- Carries a gearhead with its motor, 5.8 kg together, and lets them shift to tension a toothed belt.
- Datum: the gearhead's axis and face; x is the belt's direction.
- Gearhead: pilot 60 mm across and 3 high, four M6 threads on a 70 mm circle at 45°.
- On its shaft sits a pulley. Its hub is 36 mm across, and its 76 mm flange begins 13 mm in front of the gearhead's face.
- The part lies on a 12 mm bracket, whose face is in the datum plane. The gearhead passes through an opening 88 mm wide.
- Four slots in the bracket, centred at (±32, ±53), take M6 screws from behind and allow 5 mm along x.
- A side wall stands 54 mm from the axis.
- The belt pulls with up to 1,400 N.
- Yearly need: 20.

Thickness is settled by the pulley: its flange starts 13 mm from the gearhead's face, so a 12 mm plate leaves 1 mm. The gearhead's screw heads must not use that up. They sit in 6 mm counterbores, flush with the front, over 6 mm of metal.

In 12 mm of 6061 aluminium, M6 threads are two diameters deep, enough for the four clamping screws from behind. At 8 kN each and a friction of 0.15 they hold 4 × 8,000 × 0.15 = 4,800 N, more than three times the belt's pull. No jacking screw or stop is needed.

The plate is 94 × 122 mm. It spans the 88 mm opening, and with half the travel added it stays 4.5 mm from the side wall. A 44 mm hole clears the pulley's hub by 4 mm all round.

It is milled from plate in two set-ups, since pilot seat and counterbores face opposite ways.

The part in build123d (millimetres):

```python
"""Motor slide."""

import math
from functools import cache
from build123d import *

CLEAR = {3: 3.4, 4: 4.5, 5: 5.5, 6: 6.6, 8: 9, 10: 11, 12: 13.5, 14: 15.5, 16: 17.5}
SINK = {4: 8, 5: 10, 6: 11, 8: 15, 10: 18, 12: 20, 14: 24}
LEAD = 0.5  # lead-in of seats and spigots
GEARHEAD_PILOT = 60
GEARHEAD_PCD = 70
GEARHEAD_HOLE = 44
BRACKET_WEB = 12
MOTOR_SLIDE = (94, 122)
MOTOR_SLIDE_HOLES = (64, 106)
FLIP = Rot(180, 0, 0)


def polar(r, angle):
    return r * math.cos(math.radians(angle)), r * math.sin(math.radians(angle))


def ring_of(pcd, n, start=None):
    """A bolt circle; it starts half a step off the x axis."""
    return [polar(pcd / 2, (180 / n if start is None else start) + 360 * k / n) for k in range(n)]


def corners(w, h, x=0, y=0):
    return [(x + i * w / 2, y + j * h / 2) for i in (-1, 1) for j in (-1, 1)]


def on(spots, z=0, turn=Location()):
    return [Pos(x, y, z) * turn for x, y in spots]


def half_section(*points):
    """Half the section of a round piece: corners (radius, z), with a third number where one is chamfered."""
    outline = []
    for before, (r, z, *edge), after in zip(points[-1:] + points[:-1], points, points[1:] + points[:1]):
        corner = Vector(r, 0, z)
        outline += [corner + (Vector(p[0], 0, p[1]) - corner).normalized() * edge[0] for p in (before, after)] if edge else [corner]
    return Face(Wire.make_polygon(outline))


def cut_round(places, *points):
    """Cuts a round hole, given by its wall from the mouth down, at each place."""
    with Locations(*places):
        add(Solid.revolve(half_section((0, points[0][1]), *points, *([(0, points[-1][1])] if points[-1][0] else [])), 360, Axis.Z), mode=Mode.SUBTRACT)


def drill(places, d, depth):
    cut_round(places, (d / 2, 0), (d / 2, -depth))


def seat(places, d, depth):
    cut_round(places, (d / 2 + LEAD, 0), (d / 2, -LEAD), (d / 2, -depth))


def counterbore(places, m, deep, through):
    cut_round(places, (SINK[m] / 2, 0), (SINK[m] / 2, -deep), (CLEAR[m] / 2, -deep), (CLEAR[m] / 2, -through))


GEARHEAD_SCREWS = ring_of(GEARHEAD_PCD, 4)


def gearhead_mount(at, web):
    """Pilot, shaft hole and screws of a gearhead whose face lies on at; the web lies in front of it."""
    seat([at * FLIP], GEARHEAD_PILOT, 4)
    drill([at * FLIP], GEARHEAD_HOLE, web)
    counterbore([at * spot for spot in on(GEARHEAD_SCREWS, web)], 6, web - 6, web)


@cache
def make_motor_slide():
    """Carries the gearhead with its motor. Its four screws hold 4800 N in the bracket's slots; the belt pulls with 1400 at most."""
    with BuildPart() as slide:
        with BuildSketch():
            RectangleRounded(*MOTOR_SLIDE, 6)
        extrude(amount=BRACKET_WEB)
        gearhead_mount(Pos(), BRACKET_WEB)
        drill(on(corners(*MOTOR_SLIDE_HOLES), BRACKET_WEB), 6, BRACKET_WEB)
    return slide.part


result = make_motor_slide()
```
